The dome of a pool robot has a finger slot by which its filter basket is lifted. The well under the slot is moulded open at the bottom, and this part closes it. Datum: the middle of the well's lower end.
1. The well's opening there is 106.8 x 30.8 mm, with 8.4 mm corner radii.
2. The wall round it is PC-ABS, about 1.5 mm wide, with a flat lower face.
3. Fingertips may press down with 30 N.
4. Water must not stay in the well when the robot stands on land.
5. It is fitted once, from below, and never removed. 20,000 a year.

Since it never comes off, the floor is bonded to the wall's lower face. PC-ABS matches the wall, so one adhesive suits both sides and they move together in the sun.

The plate measures 108.8 x 32.8 mm. That covers the opening and leaves a 1 mm glue land all round, while staying inside the wall's outer edge. The land is about 260 mm long, so 30 N from the fingers puts only 0.1 MPa on the glue.

A flat plate, 2 mm thick, is enough, injection moulded in a plain two-part tool. Two holes of 5 mm, 60 mm apart, drain the well, and run on in moulded spouts that reach 6 mm below the plate. Hole and spout both narrow downwards by 1 degree a side, so the tool stays plain. Plain holes of 2.5 mm would miss need 4: surface tension holds up about 12 mm of water in so small a hole, and with 2 mm of that in the plate, up to 10 mm could stay in the well. A 5 mm hole holds up 6 mm of water, but plate and spout together are 8 mm deep, so the well runs empty but for clinging drops. Wider plain holes won't do: at 10 mm they still leave about 1 mm on the floor, and can trap a finger.

The model, in build123d:

```python
"""Grip floor. Shuts the well under the grip slot; its two spouts drain it. The brief's datum lies at (0, 177, 0), with y rearwards and z up."""

import math
from build123d import *

DRAFT = 1
GRIP = (106, 18)
GRIP_Y = 183
GRIP_LIP = 12  # the fingers hook so far under the slot's front edge


def tan(angle):
    return math.tan(math.radians(angle))


def outline(points, plane=Plane.XY):
    return Face(Wire.make_polygon([plane.from_local_coords(p) for p in points]))


def prism(face, z0, z1, draft=0):
    """A flat face raised from z0 to z1; with draft it narrows towards z1."""
    if not draft:
        return Solid.extrude(face.moved(Location((0, 0, z0))), (0, 0, z1 - z0))
    solid = Solid.extrude_taper(face if face.normal_at().Z > 0 else -face, (0, 0, abs(z1 - z0)), draft)
    return (solid if solid.center().Z * (z1 - z0) > 0 else solid.mirror(Plane.XY)).moved(Location((0, 0, z0)))


def block(x0, x1, y0, y1, z0, z1, r=0, draft=0):
    face = outline([(x0, y0), (x1, y0), (x1, y1), (x0, y1)])
    return prism(face.fillet_2d(r, face.vertices()) if r else face, z0, z1, draft)


def pad(at, size, z0, z1, r=0, draft=0):
    return block(at[0] - size[0] / 2, at[0] + size[0] / 2, at[1] - size[1] / 2, at[1] + size[1] / 2, z0, z1, r, draft)


def turned(profile, at=(0, 0)):
    """A profile of (radius, z) revolved about an upright axis."""
    return Solid.revolve(outline(profile, Plane.XZ), 360, Axis.Z).moved(Location((*at, 0)))


def pegs(places, d, root, tip, draft=DRAFT):
    """Round posts, or holes, that measure d at the tip and widen to the root."""
    return [turned([(0, root), (d / 2 + abs(tip - root) * tan(draft), root), (d / 2, tip), (0, tip)], at) for at in places]


def grip_well(grow, z0, z1, draft=0):
    """The room under the grip slot."""
    return pad((0, GRIP_Y - GRIP_LIP / 2), (GRIP[0] + 2 * grow, GRIP[1] + GRIP_LIP + 2 * grow), z0, z1, 8 + grow, draft)


drains = [(x, GRIP_Y - GRIP_LIP) for x in (-30, 30)]

with BuildPart() as floor:
    add(grip_well(1.4, 0, -2))
    add(pegs(drains, 8, -2, -8))  # spouts: a 5 mm hole holds up 6 mm of water, so it must be deeper than that
    add(pegs(drains, 5, 0, -8), mode=Mode.SUBTRACT)

result = floor.part
```
